A powered cabinet door turns on a fixed stainless rod, 10 mm thick. A slip clutch drives it, and this part holds the clutch together and is the door's upper bearing.
- Stack, top down: gear wheel 6 mm, lining 1, door arm 4, spring 16, washer 1.5, circlip 1 (for a 14 mm shaft). Wheel, arm and washer have 14 mm bores.
- The spring presses with 125 N and changes by 10 N for each mm.
- The wheel slips against this part, greased, and should meet about 0.1 N m there.
- The wheel's top lies 3 mm below a fixed plate. A lifted door must be stopped before it rises 1.5 mm, where it would hit sensors.
- Side load: 30 N.
- Four per robot; 2,000 a year.

It slides on a stainless rod and on top of a brass wheel, so I turn it from phosphor bronze bar. The bore is 10.2 mm, for a free fit on the rod; the shank is 13.95 mm, to enter the 14 mm bores.

A 20 mm flange on top takes the spring's force. The wheel rubs on it at a mean radius of 8.5 mm: 125 N × 0.1 × 8.5 mm = 0.11 N m. The flange is 2.2 mm thick, so 0.8 mm remains to the plate, and a lifted door stops there, well before the sensors.

The stack adds up to 29.5 mm, which puts the lower side of the circlip's groove that far under the flange. The groove is 13.4 mm across and 1.1 mm wide, and leaves 1.6 mm of wall. It is cut in the same chucking as the flange, because any error in that distance changes the spring's force. Another 2.5 mm of shank backs the circlip.

CAD program (build123d, mm):

```python
"""Clutch sleeve. It holds wheel, lining, arm, spring and washer between its flange and a circlip; its bore is the door's upper bearing."""

from build123d import *

ROD_D = 10
ARM_T = 4
ARM_HOLE = 14
GEAR_W = 6
SPRING_FITTED = 16
LINING_T = 1
SUPPORT_T = 1.5
CLIP_T, CLIP_GROOVE_D, CLIP_GROOVE_W = 1, 13.4, 1.1  # DIN 471 for a shaft of 14
SPRING_DROP = LINING_T + ARM_T + SPRING_FITTED
CLIP_SEAT = GEAR_W + SPRING_DROP + SUPPORT_T + CLIP_T
CLUTCH_SLEEVE = (ROD_D + 0.2, ARM_HOLE - 0.05, CLIP_SEAT + 2.5, 20, 2.2)  # its flange stops a lifted door after 0.8; the sensors lie 1.5 over the arm


def turned(*points):
    """Half a section about z, as radius and height."""
    with BuildSketch(Plane.XZ) as section:
        Polygon(*points, align=None)
    return section.sketch


def flanged_bush(bore, shank, length, flange, thick):
    """A bush whose flange stands on z = 0 and whose shank, with its lead-in, points down."""
    with BuildPart() as bush:
        revolve(turned((bore / 2, -length), (shank / 2 - 0.5, -length), (shank / 2, 0.5 - length), (shank / 2, 0), (flange / 2, 0),
                       (flange / 2, thick - 0.5), (flange / 2 - 0.5, thick), (bore / 2, thick)), Axis.Z)
    return bush.part


with BuildPart() as sleeve:
    add(flanged_bush(*CLUTCH_SLEEVE))
    with BuildSketch(Plane.XY.offset(-CLIP_SEAT)):
        Circle(ARM_HOLE)
        Circle(CLIP_GROOVE_D / 2, mode=Mode.SUBTRACT)
    extrude(amount=CLIP_GROOVE_W, mode=Mode.SUBTRACT)

result = sleeve.part
```
